Heights are from the underside of a gear case's floor, on the spindle's axis.

- Job: carry a grinding spindle's lower bearing under the case, and keep oil in and wet concrete dust out.
- Case floor: 12 mm thick, bored 95 mm, with a lead-in cone 2 mm deep at the underside. Four M8 × 25 screws come down through it on a 116 mm circle at 45°, over 1 mm sealing rings. An O-ring, 91 × 2.5 mm, seals the bore.
- Bearing: 6208 (40 × 80 × 18), from 2 mm below to 16 mm above. A DIN 472 circlip lies on top of it.
- Shaft seal: 40 × 62 × 10, from 18 to 8 mm below.
- Tool flange: a 140 mm disc turns 36 mm below; its 60 mm hub rises to 20 mm below.
- A gear turns 29 mm above.
- Load: 910 N upward from the tool.
- 800 a year.

Bearing, seal and locating spigot must share one axis, so this is a turned part, in C45 from hollow bar.

A 135 mm flange, 32 mm deep, sits under the floor and leaves 4 mm above the turning disc. The spigot runs 22 mm up from there, 7 mm short of the gear, with the O-ring groove cut into it.

The bearing drops in from above on to a shoulder at 71 mm bore. That shoulder takes the spindle's hanging weight; the circlip takes the 910 N upward.

The seal is pressed in from below against a lip of 56 mm bore. Its 62 mm bore carries on down round the flange's 60 mm hub. The 1 mm gap, 10 mm long between the chamfers, keeps most of the slurry off the seal.

The four M8 threads are blind. Their screws start inside an oil-filled case, so a through hole would be a leak path.

CAD program (build123d, mm):

```python
"""Spindle housing, drawn from its flange's underside, 32 mm below the case floor's. HOUSING_TOP and the names in _Z are heights above the ground, where the case floor's underside is at 100."""

import math
from build123d import *

PLAY = 0.05
PITCH = {3: 0.5, 4: 0.7, 5: 0.8, 6: 1, 8: 1.25, 10: 1.5, 12: 1.75, 16: 1.5, 20: 1.5}
B6208 = (40, 80, 18)
BORE_CLIPS = {62: (65, 2, 2.15), 80: (83.5, 2.5, 2.65)}  # DIN 472 bore: groove, ring, groove width
O_GROOVES = {1.5: (1.2, 2), 2.5: (2, 3.15), 3: (2.3, 4)}  # O-ring cord: depth, width
FLOOR_Z = 100
HOUSING_D, HOUSING_H, HOUSING_SPIGOT, HOUSING_PCD = 135, 32, 95, 116
SPINDLE_SEAL, SPINDLE_SEAL_Z, LOW_BEARING_Z, HOUSING_TOP = (40, 62, 10), 82, 98, 122


def polar(r, angle):
    return r * math.cos(math.radians(angle)), r * math.sin(math.radians(angle))


def bolt_circle(count, pcd, start=0, at=(0, 0)):
    return [(at[0] + x, at[1] + y) for x, y in (polar(pcd / 2, start + 360 * k / count) for k in range(count))]


def rounded_path(points, closed=True):
    """Lines and arcs through corners (position, radius)."""
    spans = []
    for k, (corner, r) in enumerate(points):
        if not r:
            spans.append((corner, None, corner))
            continue
        a, b = (points[k - 1][0] - corner).normalized(), (points[(k + 1) % len(points)][0] - corner).normalized()
        half = math.radians(a.get_angle(b)) / 2
        spans.append((corner + a * (r / math.tan(half)), corner + (a + b).normalized() * (r / math.sin(half) - r), corner + b * (r / math.tan(half))))
    edges = []
    for k, (start, middle, end) in enumerate(spans):
        if middle is not None:
            edges.append(Edge.make_three_point_arc(start, middle, end))
        if closed or k + 1 < len(spans):
            edges.append(Edge.make_line(end, spans[(k + 1) % len(spans)][0]))
    return Wire(edges)


def outline(points, radius=0):
    """A face through corners (x, y) or (x, y, radius), looking up."""
    if sum(a[0] * b[1] - a[1] * b[0] for a, b in zip(points, [*points[1:], points[0]])) < 0:
        points = points[::-1]
    return Face(rounded_path([(Vector(p[0], p[1]), p[2] if len(p) > 2 else radius) for p in points]))


def corners(section):
    """The (radius, z) corners of a turned section, which is given as (diameter, z) or (diameter, z, chamfer)."""
    points, found = [Vector(p[0] / 2, p[1]) for p in section], []
    for k, p in enumerate(points):
        ends = [p + (q - p).normalized() * section[k][2] for q in (points[k - 1], points[(k + 1) % len(points)])] if len(section[k]) > 2 else [p]
        found += [(q.X, q.Y) for q in ends]
    return found


def half_section(section):
    return Plane.XZ * outline(corners(section))


def bore_groove(size, z):
    """Corners of a DIN 472 groove that begins at z, from the top down."""
    groove, _, width = BORE_CLIPS[size]
    return [(size, z + width), (groove, z + width), (groove, z), (size, z)]


def o_groove(d, z, cord=2.5, play=PLAY):
    """Corners of an O-ring's groove that begins at z, on a spigot for the bore d."""
    depth, width = O_GROOVES[cord]
    return [(d - play, z), (d - 2 * depth, z), (d - 2 * depth, z + width), (d - play, z + width)]


def holes(places, d, z0=-400, z1=400, plane=Plane.XY):
    with Locations(*[plane * Pos(x, y, (z0 + z1) / 2) for x, y in places]):
        Cylinder(d / 2, abs(z1 - z0), mode=Mode.SUBTRACT)


def blind_threads(places, size, face, depth, plane=Plane.XY):
    """Tapped from z = face, by depth up (+) or down (-); the core hole goes three pitches further."""
    holes(places, size, face, face + depth, plane)
    holes(places, round(size - PITCH[size] + 0.01, 1), face, face + depth + math.copysign(3 * PITCH[size], depth), plane)


HOUSING_Z = FLOOR_Z - HOUSING_H
SEAL_AT = 2.5
HOUSING_L, HOUSING_SEAT, SEAL_SEAT = HOUSING_TOP - HOUSING_Z, LOW_BEARING_Z - HOUSING_Z, SPINDLE_SEAL_Z + SPINDLE_SEAL[2] - HOUSING_Z
SPINDLE_HOUSING = [(SPINDLE_SEAL[1], 0, 1), (HOUSING_D, 0, 2), (HOUSING_D, HOUSING_H, 0.5), (HOUSING_SPIGOT - PLAY, HOUSING_H), *o_groove(HOUSING_SPIGOT, HOUSING_H + SEAL_AT),
                   (HOUSING_SPIGOT - PLAY, HOUSING_L, 0.8), (B6208[1], HOUSING_L, 0.8), *bore_groove(B6208[1], HOUSING_SEAT + B6208[2]), (B6208[1], HOUSING_SEAT), (71, HOUSING_SEAT),
                   (71, SEAL_SEAT + 2), (56, SEAL_SEAT + 2), (56, SEAL_SEAT), (SPINDLE_SEAL[1], SEAL_SEAT)]

with BuildPart() as housing:
    revolve(half_section(SPINDLE_HOUSING), axis=Axis.Z)
    blind_threads(bolt_circle(4, HOUSING_PCD, 45), 8, HOUSING_H, -16)

result = housing.part
```
